Each side of a fogging robot needs a piece that ties its leaning push loop to the chassis. Positions are (mm behind the drive axle, mm above the floor).

Inside, it meets the load plate's flange, with M6 screws at (-145, 140), (-100, 140) and (110, 140), and a cross beam's end, with M6 at (-113, 182) and (-113, 222). Outside, it stands in a hollow upright that leans back 15.5°. Four M6 screws come in from outside at (-120, 310), (-91, 302), (-106, 358) and (-77, 350); the hollow is 75 wide about them. The side shell brings 7.7 mm pegs at (-140, 170) and (105, 168), and takes 3.5 mm screws from inside at (-155, 200), (-140, 255), (-45, 190) and (55, 182).

A gutter above it falls rearward by 5° from 195.8 at the axle. Load: 40 N sideways at 1,290 height, all on one side. 2,000 a year, one piece for both sides.

All neighbours meet this piece on two parallel faces, so a flat plate does the job. It is laser cut from S355 and plated, and the same plate fits either side.

The sideways push decides the thickness. The load acts 984 above the lower upright screws, which is 984 / cos 15.5° = 1,021 along the lean, so the moment there is 40 × 1,021 = 40,800 N mm. The tongue is 56 wide there, less two 6 mm holes, so 44 × 8² / 6 = 469 mm³ and 87 MPa. At 4 mm it would be about 348 MPa, close to yield.

No nut can be reached inside the upright, so those four holes are tapped M6 in the plate itself. The flange, beam and shell screws pass through clearance holes, and the pegs enter 8 mm holes.

The rail's top edge follows the gutter's 5° slope, just under 2 mm below it. A 30 mm radius leads from the rail into the tongue, where the section changes.

The model, in build123d:

```python
"""Foot plate. Side rail of the chassis, with the tongue that stands in the upright."""

from math import cos, radians, sin, tan
from build123d import *

SIDES = (1, -1)  # both signs, to set holes about a centre
CLEAR = {2.5: 2.9, 3: 3.4, 3.5: 3.9, 4: 4.5, 5: 5.5, 6: 6.6}  # clearance holes
LEAN, LOOP_Y = 15.5, -244
RIDGE_W = 52
FOOT_U = 312
TONGUE_WIDTH, TONGUE_LENGTH, TONGUE_SCREWS = 56, 90, (30, 50)
DECK_Z = 204
DECK_SLOPE = 5
FOOT_T, FOOT_DROP, FOOT_END = 8, 10, 125  # thickness, drop of the top edge below the deck (the cover over the gutter), and rear end
BEAM_Y = -113
BEAM_SCREW_Z = (182, 222)
FLANGE_Z, FLANGE_SCREW_Z, FLANGE_SCREW_Y = 128, 140, (-145, -100, 110)
CHEEK_SCREWS = [(-155, 200), (-140, 255), (-45, 190), (55, 182)]
CHEEK_PEGS = [(-140, 170), (105, 168)]
PEG_HOLE = 8


def leaned(w, u):
    """y and z of a place in the loop's frame."""
    return LOOP_Y + u * sin(radians(LEAN)) + w * cos(radians(LEAN)), u * cos(radians(LEAN)) - w * sin(radians(LEAN))


def loop_u(w, z):
    return (z + w * sin(radians(LEAN))) / cos(radians(LEAN))


def deck_z(y):
    return DECK_Z - y * tan(radians(DECK_SLOPE))


def corners(length, width, x=0, y=0):
    return [(x + a * length / 2, y + b * width / 2) for a in SIDES for b in SIDES]


def rounded(plane, points):
    """A polygon of (x, y) or (x, y, corner radius), counter-clockwise."""
    with BuildSketch(plane) as sketch:
        Polygon(*[p[:2] for p in points], align=None)
        for x, y, radius in (p for p in points if len(p) == 3):
            fillet(sketch.vertices().sort_by_distance((x, y, 0))[0], radius)
    return sketch.sketch


def deck_corner(w, drop):
    """y and z where a line up the loop meets a line under the deck."""
    y, z = leaned(w, 0)
    return leaned(w, (deck_z(y) - drop - z) / (cos(radians(LEAN)) + sin(radians(LEAN)) * tan(radians(DECK_SLOPE))))


def circles(plane, *groups):
    """Holes to be cut from a plane: each group is a diameter and its places."""
    with BuildSketch(plane) as sketch:
        for diameter, places in groups:
            with Locations(list(places)):
                Circle(diameter / 2)
    return sketch.sketch


FOOT_SCREWS = corners(*TONGUE_SCREWS, RIDGE_W, FOOT_U + TONGUE_LENGTH / 2)
BEAM_SCREWS = [(BEAM_Y, z) for z in BEAM_SCREW_Z]

front, rear, top = RIDGE_W - TONGUE_WIDTH / 2, RIDGE_W + TONGUE_WIDTH / 2, FOOT_U + TONGUE_LENGTH
outline = [(*leaned(front, loop_u(front, FLANGE_Z)), 5), (FOOT_END, FLANGE_Z, 5), (FOOT_END, deck_z(FOOT_END) - FOOT_DROP, 10),
           (*deck_corner(rear, FOOT_DROP), 30), (*leaned(rear, top), 10), (*leaned(front, top), 10)]
with BuildPart() as plate:
    extrude(rounded(Plane.YZ, outline), FOOT_T / 2, both=True)
    holes = circles(Plane.YZ, (6, [leaned(*p) for p in FOOT_SCREWS]), (CLEAR[6], [(y, FLANGE_SCREW_Z) for y in FLANGE_SCREW_Y] + BEAM_SCREWS),
                    (CLEAR[3.5], CHEEK_SCREWS), (PEG_HOLE, CHEEK_PEGS))
    extrude(holes, FOOT_T, both=True, mode=Mode.SUBTRACT)

result = plate.part
```
